The left hand of a toy robot turns by hand at the wrist and holds a 20 g accessory between its fixed fingers and a hinged thumb. This is the front half of wrist, palm and fingers; the back half meets it on a plane through the wrist axis. Distances run down from the forearm's end wall, which is 2 mm thick with a 16.2 mm hole. Inside the forearm, a rubber pad 5 mm above that face brakes a 20 mm diameter. Below the wall a loose ring with a 20.3 mm bore fills 0.7 to 13.7 mm. The thumb's 3 mm pin lies 20.8 mm down and 13.5 mm to one side, and its fork stands 3.5 mm in front of the joint plane. Screws of 2.2 x 6.5 mm enter from behind at 21.8 and 58.6 mm down, 8 and 3.2 mm to the other side; the back half's post for the upper one reaches 6 mm in front of the joint plane. Expect falls of 850 mm; build 100,000 a year.

The joint plane runs through the wrist axis, so the neck and its groove leave the mould sideways. The 20 mm neck has a groove of 16 mm diameter, 2.5 mm wide, in which that wall lies: the hand turns but can't be pulled out. The neck continues upward at 20 mm for the brake pad.

I mould it in ABS for the falls, with 1.6 mm walls and a hollow palm. The half is 17 mm deep at the palm's face, plus a 1 mm raised plate. The fingers curve round to a tip 65 mm below the wall, so an object rests in the hook and the thumb only closes it.

The thumb turns on an eye of 3 mm radius with a 3.25 mm bore, 3.5 mm deep on this side to fill its fork. The middle fingers stand 0.6 mm proud within 9 mm of the seam. Steps, bosses and joint lines all face the mould's opening, so no slide is needed. The lower screw's hole runs on to 15.4 mm, where the hollow ends, and leaves 1.6 mm to the finger's face, as thick as the walls. A hole 9.9 mm deep would do for the screw, but the 7.1 mm from there to the face would be solid, 6 mm across, and would leave a sink mark. The boss round the hole is still up to 2.5 mm thick, so a faint mark can remain on that face. It also runs into the finger's sides, where up to about 4.2 mm is solid between the hole and the outside, so the sides can sink too; I'll look at both on the first mouldings.

The part in CadQuery (millimetres):

```python
"""Palm front. z runs up the wrist axis, and the underside of the forearm's end wall is at z = -78.7; y = 0 is the joint plane, -y the front, and the thumb is on the -x side."""

import math
import cadquery as cq

DRAFT = 1.5
RIB_DRAFT = 0.6
BOSS_DRAFT = 0.8
RUN = 0.2
SCREW_D, SCREW_PILOT, SCREW_BOSS = 2.2, 1.7, 5.8
PEG_D = 3
GROOVE_WIDTH, GROOVE_DEPTH = 1.2, 0.45  # the lines across the fingers
WRIST_D = 16
WRIST_NECK_D = 20
PALM = ((21, -92.8), (23.5, -106, 6), (22.5, -118), (21.3, -120), (21.5, -122), (19, -131, 5), (11, -139.5, 6), (-1, -143.5, 6), (-12, -143.5, 1.5),
        (-12, -137.3, 1.5), (-2, -136.3, 6), (5, -130, 5), (7, -121, 5), (5, -113, 5), (-4, -101, 3), (-7, -92.8))
PALM_PLATE, MIDDLE_FINGERS = ((19.5, -93.5), (21.3, -108), (10, -110), (1, -93.5)), (9, -122)  # the fingers' half depth and root
FINGER_JOINTS = ((14, -121, 90), (-5, -140, 0))
PALM_DEPTH, PALM_BOSSES, PALM_SCREWS, HAND_WALL = 17, ((14.5, -113, 11), (13, -127.5, 8)), ((8, -100.5, -6), (3.2, -137.3, 0)), 1.6
THUMB_PIVOT = (-13.5, -99.5)
THUMB_LUG = (3, 3.5)


def tan(degrees):
    return math.tan(math.radians(degrees))


def outline(corners, level, inset=0.0):
    """A closed wire at y = level through corners (x, z) or (x, z, radius), drawn in by inset."""
    spots = [cq.Vector(c[0], c[1]) for c in corners]
    turn = math.copysign(1, sum(a.cross(b).z for a, b in zip(spots, spots[1:] + spots[:1])))
    ends = []
    for k, (spot, corner) in enumerate(zip(spots, corners)):
        into, out = (spot - spots[k - 1]).normalized(), (spots[(k + 1) % len(spots)] - spot).normalized()
        spot = spot + cq.Vector(-into.y - out.y, into.x + out.x) * (turn * inset / (1 + into.dot(out)))
        bend = math.atan2(into.cross(out).z, into.dot(out))
        if len(corner) > 2:
            radius = max(corner[2] - inset * math.copysign(1, bend * turn), 0.2)
            reach = radius * math.tan(abs(bend) / 2)
            group = [spot - into * reach, spot + (out - into).normalized() * (radius / math.cos(bend / 2) - radius), spot + out * reach]
        else:
            group = [spot]
        ends.append([(p.x, p.y) for p in group])
    sketch = cq.Workplane("XZ", origin=(0, level, 0)).moveTo(*ends[0][0])
    for k, group in enumerate(ends):
        if k:
            sketch = sketch.lineTo(*group[0])
        if len(group) > 1:
            sketch = sketch.threePointArc(group[1], group[2])
    return sketch.close().val()


def prism(corners, start, end, draft, inset=0.0, true_at=0.0):
    """An outline drawn out along y to the front, narrowing by the draft toward end; it has its stated size at true_at."""
    wires = [outline(corners, level, inset + tan(draft) * (true_at - level)) for level in (start, end)]
    return cq.Workplane(obj=cq.Solid.makeLoft(wires, True))


def turned(profile, workplane):
    """A profile of (radius, level), revolved about the workplane's y axis."""
    tips = [(0, profile[0][1]), *((radius or 0.3, level) for radius, level in profile), (0, profile[-1][1])]  # a cone ends in a small flat
    return workplane.polyline(tips).close().revolve(360, (0, 0), (0, 1))


def across(x, z):
    """A workplane for profiles that turn about the line along y through (x, z)."""
    return cq.Workplane("XY", origin=(x, 0, z))


def sleeve(bore, outside, at, top, depth):
    """A boss with a blind hole and a lead-in, from its top into the front wall. The hole has draft."""
    return turned([(bore / 2 - depth * tan(BOSS_DRAFT), top - depth), (bore / 2, top - 0.5), (bore / 2 + 0.3, top), (outside / 2, top),
                   (outside / 2 + 60 * tan(BOSS_DRAFT), top - 60)], across(*at))


def thumb_lug():
    """The eye of the palm that the thumb turns on, about the thumb's pivot."""
    r, depth = THUMB_LUG
    return prism([(-r, -r, r - 0.05), (11, -r), (11, r), (-r, r, r - 0.05)], 1, -depth, RIB_DRAFT)


def knuckle(diameter, at, face):
    """A moulded joint cap."""
    r = diameter / 2
    return turned([(r, face + 0.5), (r - 0.3, face - 1.4), (r * 0.62, face - 1.4), (r * 0.54, face - 1), (r * 0.46, face - 1.6),
                   (0, face - 1.8)], across(*at))


def joint_line(x, z, turn):
    return (
        cq.Workplane("XZ", origin=(x, GROOVE_DEPTH - PALM_DEPTH, z))
        .transformed(rotate=(0, 0, turn))
        .rect(GROOVE_WIDTH, 18)
        .extrude(GROOVE_DEPTH + 0.2)
    )


neck, groove, top = WRIST_NECK_D / 2, WRIST_D / 2, PALM[0][1]
back = cq.Workplane("XY").box(200, 100, 400, centered=(True, False, True))

# Wrist, palm and four fingers
below_root = cq.Workplane("XY").box(100, 100, 100).translate((0, 0, MIDDLE_FINGERS[1] - 50))
fingers = prism(PALM, 1, -MIDDLE_FINGERS[0], DRAFT, -0.6).intersect(below_root)
outside = (
    prism(PALM, 1, -PALM_DEPTH, DRAFT)
    .union(fingers)
    .union(prism(PALM_PLATE, 1 - PALM_DEPTH, -1 - PALM_DEPTH, 20, true_at=1 - PALM_DEPTH))
)
for *at, diameter in PALM_BOSSES:
    outside = outside.union(knuckle(diameter, at, -PALM_DEPTH))
outside = outside.union(
    turned([(0, top - 1.4), (neck, top - 0.9), (neck, -78.9), (groove, -78.85), (groove, -76.35), (neck, -76.3), (neck, -71), (0, -70.5)],
           cq.Workplane("YZ"))
)
outside = outside.union(thumb_lug().translate((THUMB_PIVOT[0], 0, THUMB_PIVOT[1]))).cut(back)
for line in FINGER_JOINTS:
    outside = outside.cut(joint_line(*line))

hollow = prism(PALM, 0, HAND_WALL - PALM_DEPTH, DRAFT, HAND_WALL).union(
    turned([(0, top + 0.3), (neck - 2, top + 0.8), (neck - 2, -81), (groove - 1.8, -80), (groove - 1.8, -74.6), (neck - 2, -74.4), (neck - 2, -70)],
           cq.Workplane("YZ"))
).cut(back)
# the lower screw's hole runs on to the end of the hollow, or the finger's face would sink
for (*at, level), depth in zip(PALM_SCREWS, (4.5 * SCREW_D, PALM_DEPTH)):
    hollow = hollow.cut(sleeve(SCREW_PILOT + 0.05, SCREW_BOSS, at, level, depth))

peg_r, peg_depth = (PEG_D + RUN + 0.05) / 2, THUMB_LUG[1] + 1
peg_hole = turned([(peg_r, 0), (peg_r - peg_depth * tan(RIB_DRAFT), -peg_depth)], across(*THUMB_PIVOT))

result = outside.cut(hollow).cut(peg_hole)
```
